The front housing of a robot's shoulder gearbox holds the output bearings and fixes the drive to a cast base. Datum: the flange's seat on the base; plus is toward the motor. Angles count from the level arm, anticlockwise as seen from the motor.
- Base: 110 bore, eight M5 on a 135 circle, the first at 22.5°, one 5 mm dowel on the same circle at 270°. The joint must be watertight.
- Two angular contact bearings 70 × 90 × 10, back to back, at −5 to 5 and 11 to 21.
- Lip seal 80 × 100 × 7 at −15 to −8.
- Ring housing behind, from 27: spigot 91.97 across and 2.5 long, six M5 on a 101 circle, one 5 mm dowel at 30° between them.
- A 6 mm pin on the 135 circle, at 75°, locks the arm for zeroing.
- 280 N m, with 1.6 kN across the axis at −45, or 1.45 kN there together with 1.2 kN along the axis, 315 off it.
- Up to 90 °C. 600 a year.

Steel is the first choice here, because the bearings must stay tight at 90 °C. An aluminium seat would grow about 0.07 more than a 90 mm steel ring over 65 K, and the press fit is only 0.02. The six tie threads also leave walls of just 2 mm toward the pilot and the register, which suits 42CrMo4.

The housing is turned from heavy tube. A 6 mm land between the bearings takes both outer rings, so the nut on the shaft can draw the inner rings together. Both seats and the 92 register are ground in one holding, which keeps the gear ring true to the output.

The flange is 145 across and 8 thick. Its 109.9 pilot has an O-ring groove that closes the joint to the base. The ring housing's dowel enters a radial slot: it fixes the angle and leaves centring to the register.

The model, in CadQuery:

```python
"""Gear housing."""

import math
import cadquery as cq

STRETCH = 110
PRESS = 0.02
PILOT_PLAY = 0.1
CLEAR = {3: 3.4, 4: 4.5, 5: 5.5, 6: 6.6}
DRIVE_PILOT = 110
DRIVE_FLANGE = 145
DRIVE_CIRCLE = 135
DRIVE_SCREWS = 8
NOSE = -15
FLANGE_FRONT = -8
OUTPUT_BEARING_SIZE = (70, 90, 10)
OUTPUT_SEAT = OUTPUT_BEARING_SIZE[1] - PRESS
TIE_DEPTH = 11
HOUSING_BACK = 27
REGISTER = 92
REGISTER_DEPTH = 3
TIE_CIRCLE = 101
TIE_SCREWS = 6
RING_DOWEL = 5
RING_DOWEL_AT = 30
DOWEL_SLOT = (6, 5.02, 6)
PILOT_GROOVE = (107, 5, 7.7)
GEAR_HOUSING = (
    [(DRIVE_PILOT, NOSE, 1), (DRIVE_PILOT, FLANGE_FRONT), (DRIVE_FLANGE, FLANGE_FRONT, 0.5), (DRIVE_FLANGE, 0, 0.5), (DRIVE_PILOT - PILOT_PLAY, 0), (DRIVE_PILOT - PILOT_PLAY, HOUSING_BACK, 0.5)],
    [(100, NOSE, 0.5), (100, NOSE + 7), (OUTPUT_SEAT, NOSE + 7, 0.5), (OUTPUT_SEAT, 5), (85, 5), (85, 11), (OUTPUT_SEAT, 11), (OUTPUT_SEAT, HOUSING_BACK - REGISTER_DEPTH, 0.5),
     (REGISTER, HOUSING_BACK - REGISTER_DEPTH), (REGISTER, HOUSING_BACK, 0.3)],
)
HORN_TURN = 180 - STRETCH
ZERO_PIN, ZERO_TURN = 6, HORN_TURN + 5  # the pin passes through a horn on the arm into this flange and holds the arm level, to zero the encoder


def contour(corners, hollow=False):
    """An outline as (radius, z) points, with its chamfers cut."""
    plain = [(cq.Vector(c[0] / 2, c[1]), c[2] if len(c) > 2 else 0) for c in corners]
    face = cq.Vector(1 if hollow else -1, 0)
    spots = [plain[0][0] + face, *(p for p, _ in plain), plain[-1][0] + face]
    points = []
    for k, (p, edge) in enumerate(plain):
        cut = [p + (spots[k + side] - p).normalized() * edge for side in (0, 2)] if edge else [p]
        points += [(q.x, q.y) for q in cut]
    return points


def polar(radius, angle):
    return radius * math.cos(math.radians(angle)), radius * math.sin(math.radians(angle))


def circle_of(diameter, angles):
    """Points on a bolt circle; a whole number stands for so many, evenly spaced."""
    return [polar(diameter / 2, a) for a in ([360 / angles * k for k in range(angles)] if isinstance(angles, int) else angles)]


DRIVE_HOLES = circle_of(DRIVE_CIRCLE, [22.5 + 360 / DRIVE_SCREWS * k for k in range(DRIVE_SCREWS)])
DRIVE_DOWEL = circle_of(DRIVE_CIRCLE, [270])
TIE_HOLES = circle_of(TIE_CIRCLE, TIE_SCREWS)
RING_DOWEL_HOLE = circle_of(TIE_CIRCLE, [RING_DOWEL_AT])
ZERO_HOLE = circle_of(DRIVE_CIRCLE, [ZERO_TURN])

outside, inside = GEAR_HOUSING
groove_diameter, groove_start, groove_end = PILOT_GROOVE
groove = (
    cq.Workplane("XZ")
    .moveTo(groove_diameter / 2, groove_start)
    .rect(4, groove_end - groove_start, centered=False)
    .revolve(360, (0, 0, 0), (0, 1, 0))
)

housing = (
    cq.Workplane("XZ")
    .polyline(contour(outside) + contour(inside, hollow=True)[::-1])
    .close()
    .revolve(360, (0, 0, 0), (0, 1, 0))
    .cut(groove)
)

# flange holes
housing = (
    housing.copyWorkplane(cq.Workplane("XY"))
    .pushPoints(DRIVE_HOLES)
    .hole(CLEAR[5])
    .pushPoints(DRIVE_DOWEL)
    .hole(RING_DOWEL - PRESS)
    .pushPoints(ZERO_HOLE)
    .hole(ZERO_PIN)
)

# tie holes, with a short cylinder at their end, and the dowel slot
housing = (
    housing.copyWorkplane(cq.Workplane("XY", origin=(0, 0, HOUSING_BACK)))
    .pushPoints(TIE_HOLES)
    .circle(5 / 2)
    .cutBlind(-TIE_DEPTH)
    .pushPoints(TIE_HOLES)
    .circle(4.2 / 2)
    .cutBlind(-(TIE_DEPTH + 0.6 * 4.2))
    .pushPoints(RING_DOWEL_HOLE)
    .slot2D(DOWEL_SLOT[0], DOWEL_SLOT[1], RING_DOWEL_AT)
    .cutBlind(-DOWEL_SLOT[2])
)

result = housing
```
